A delivery robot's drive wheel hangs on a sprung arm. This piece holds the top of the shock absorber and also props up one front corner of the deck.

Datum: middle of its foot on the base plate; z up, y fore and aft.

- Deck underside at z 157.
- The shock swings on a steel pin across the robot, at y 0, z 85. The pin's seat is ground to 12.04 h6, 19 mm long, and must never work out.
- The shock pushes up and forward with up to 1 kN, 29 mm outboard of the datum.
- From below: two M6 screws at y ±14.5 that reach in 16 mm, and two 5 mm dowels at y ±6 that stand 7.5 mm proud.
- From above: two M6 screws at y ±14.5 that reach in 12 mm.
- The shock's spring seat passes 14 mm outboard of the datum.
- Yearly need: 600.

The pin must stay parallel to the arm's pivot, and it must stay in. Both ask for a solid block with its ends and pin seat cut in one set-up. I saw it from aluminium flat bar, 45 × 20, and mill only the two ends and the seat.

The 20 mm thickness gives the pin its full 19 mm of seat and leaves 4 mm to the spring. The seat is reamed 12 H7, with a lead-in on the side where the pin enters. The width of 45 leaves 16.5 mm of metal on each side of the seat to hold the press fit, and room for the screws.

Strength is ample. 1 kN at 29 mm is 29 N m. Even if the section through the seat took all of it, 29,000/2,200 is 13 MPa.

The M6 threads are 18 mm deep, so a 16 mm reach does not bottom. The dowel holes are reamed 11 mm deep, which leaves space below the dowels.

The model, in FreeCAD:

```python
"""Pivot post. Here y is up, x fore and aft, and z outboard. Its foot lies on y = 0, over the arm's pivot; it carries the shock's pin."""

import math
import FreeCAD as App
import Part
from FreeCAD import Vector

TAP_DRILL = {3: 2.5, 4: 3.3, 5: 4.2, 6: 5, 10: 8.5}
LEAD = 0.5  # lead-in chamfers


def mirrored(*points):
    return [(s * x, y) for x, y in points for s in (1, -1)]


TYRE_D = 165
AXLE_Z = TYRE_D / 2
CASTOR_H = 86
PLATE_T = 4
BOTTOM_T = 5
BOTTOM_Z = CASTOR_H
FLOOR = BOTTOM_Z + BOTTOM_T  # top of the bottom plate
DECK_TOP = 252
DECK_Z = DECK_TOP - PLATE_T
POST_L = DECK_Z - FLOOR
ARM_L = 108
ARM_SLOPE = -13
SHOCK_AT = 32
SHOCK_L = 125
PIVOT, SHOCK_FOOT = ((-d * math.cos(math.radians(ARM_SLOPE)), AXLE_Z + d * math.sin(math.radians(ARM_SLOPE))) for d in (ARM_L, SHOCK_AT))  # the robot's y and z, from the floor under the axle
SHOCK_LEAN = math.degrees(math.asin((SHOCK_FOOT[0] - PIVOT[0]) / SHOCK_L))
SHOCK_TOP = (PIVOT[0], SHOCK_FOOT[1] + SHOCK_L * math.cos(math.radians(SHOCK_LEAN)))  # straight over the pivot
PIN_D = 12
MOUNT_T = 20
MOUNT_W = 45
MOUNT_SCREWS, MOUNT_DOWELS = mirrored((14.5, 0)), mirrored((6, 0))  # along x, from the post's middle
MOUNT_TAP = 18
MOUNT_DRILL = 22
DOWEL_D = 5
DOWEL_DRILL = 11


def revolved(*points):
    """A profile of (radius, z) points, turned about the z axis."""
    profile = Part.makePolygon([Vector(x, 0, z) for x, z in points + points[:1]])
    return Part.Face(profile).revolve(Vector(0, 0, 0), Vector(0, 0, 1), 360)


def tapped_hole(m, tap, drill):
    """A blind tapped hole with its drill's point, down from z = 0."""
    r = TAP_DRILL[m] / 2
    return revolved((0, 0), (0, -drill - r * math.tan(math.radians(31))), (r, -drill), (r, -tap), (m / 2, -tap), (m / 2, 0))


def reamed_seat(d, t, both=True):
    """A through hole in a piece t thick about z = 0, with its lead-ins."""
    r = d / 2
    return revolved((0, t / 2), (0, -t / 2), *([(r + LEAD, -t / 2), (r, LEAD - t / 2)] if both else [(r, -t / 2)]), (r, t / 2 - LEAD), (r + LEAD, t / 2))


def dowel_hole():
    """Reamed and blind, down from z = 0."""
    r = DOWEL_D / 2
    return revolved((0, 0), (0, -DOWEL_DRILL - r * math.tan(math.radians(31))), (r, -DOWEL_DRILL), (r, 0))


def placed(shape, frame, point):
    """A copy of the shape at a point in the frame's xy plane."""
    return shape.transformed((frame * App.Placement(Vector(*point, 0), App.Rotation())).toMatrix())


POST_SEAT = (0, SHOCK_TOP[1] - FLOOR)

foot = App.Placement(Vector(0, 0, 0), App.Rotation(Vector(1, 0, 0), 90))
head = App.Placement(Vector(0, POST_L, 0), App.Rotation(Vector(1, 0, 0), -90))

post = Part.makeBox(MOUNT_W, POST_L, MOUNT_T, Vector(-MOUNT_W / 2, 0, -MOUNT_T / 2))
holes = [reamed_seat(PIN_D, MOUNT_T, both=False).translated(Vector(*POST_SEAT, 0))]
holes += [placed(tapped_hole(6, MOUNT_TAP, MOUNT_DRILL), end, p) for end in (foot, head) for p in MOUNT_SCREWS]
holes += [placed(dowel_hole(), foot, p) for p in MOUNT_DOWELS]

result = post.cut(holes)
Part.show(result)
```
